The rubber face with which a transport robot pushes carts wears, and has to be replaced without taking the pad behind it apart. This part carries that rubber, 240 x 200 x 8 mm with 10 mm corners, and lies flat against the pad's metal plate of the same outline. From the pad's centre, the plate offers four 5.5 mm through holes at ±95 mm across and ±75 mm up, reachable from behind. The plate is 6 mm thick, and behind each upright pair of holes stands a 6 mm rib, which the facing's nuts hold as well. The plate is itself held by four countersunk screws with 13.5 mm heads, at ±20 mm across and 28 and 46 mm above centre, which must stay reachable from the front. Carts press with up to 450 N, and a leaning person can drag it down with 400 N. 200 a year, plus spares.

The rubber needs a flat carrier whose fastening is reached from behind. I bond it to a 2 mm sheet of the pad's own outline, with four M5 clinch studs pointing back through the plate's holes. They are 25 mm long: sheet, plate, rib and a 6.2 mm lock nut take 20.2 mm. Their heads press in flush, so the rubber lies flat. The dragging load is 100 N per stud, which is little.

5052-H32 is soft enough to flow round the studs' ribs, where a harder aluminium might crack. The pad plate takes the pushing force, so the sheet needs no stiffness of its own.

Two upright slots, 15 mm wide and 33 mm long, stand over the pairs of pad screws, and the rubber is cut with the same two. They pass the 13.5 mm heads as well as the key, so the whole pad can come off with its facing on. The sheet is laser cut and powder coated. The 5 mm stud holes are masked, because paint would spoil the clinch.

The part in FreeCAD (millimetres):

```python
"""Facing backing."""

import FreeCAD as App
import Part
from FreeCAD import Vector

ARM_Z = 237
PAD_Z, PAD_W, PAD_H, PAD_CORNER = 200, 240, 200, 10
BACKING_T = 2
PAD_BOLTS = (40, 18)
PAD_STUDS = (190, 150)
KEY_SLOT = 15  # through facing and backing, over the pad's screws
SIDES = (-1, 1)


def grid(along, across):
    return [(sx * along / 2, sy * across / 2) for sx in SIDES for sy in SIDES]


def upright_slot(x, y, spacing, width, z, height):
    r = width / 2
    low, high = y - spacing / 2, y + spacing / 2
    edges = [
        Part.LineSegment(Vector(x + r, low, z), Vector(x + r, high, z)).toShape(),
        Part.Arc(Vector(x + r, high, z), Vector(x, high + r, z), Vector(x - r, high, z)).toShape(),
        Part.LineSegment(Vector(x - r, high, z), Vector(x - r, low, z)).toShape(),
        Part.Arc(Vector(x - r, low, z), Vector(x, low - r, z), Vector(x + r, low, z)).toShape(),
    ]
    return Part.Face(Part.Wire(edges)).extrude(Vector(0, 0, height))


KEY_SLOTS = [(s * PAD_BOLTS[0] / 2, ARM_Z - PAD_Z) for s in SIDES]
thickness = BACKING_T
hole = 5
slots = KEY_SLOTS

layer = Part.makeBox(PAD_W, PAD_H, thickness, Vector(-PAD_W / 2, -PAD_H / 2, 0))
corners = [e for e in layer.Edges if e.BoundBox.ZLength > thickness / 2]
layer = layer.makeFillet(PAD_CORNER, corners)

cutters = [upright_slot(x, y, PAD_BOLTS[1], KEY_SLOT, -1, thickness + 2) for x, y in slots]
cutters += [Part.makeCylinder(hole / 2, thickness + 2, Vector(x, y, -1)) for x, y in grid(*PAD_STUDS)]
for cutter in cutters:
    layer = layer.cut(cutter)

result = layer
Part.show(result)
```
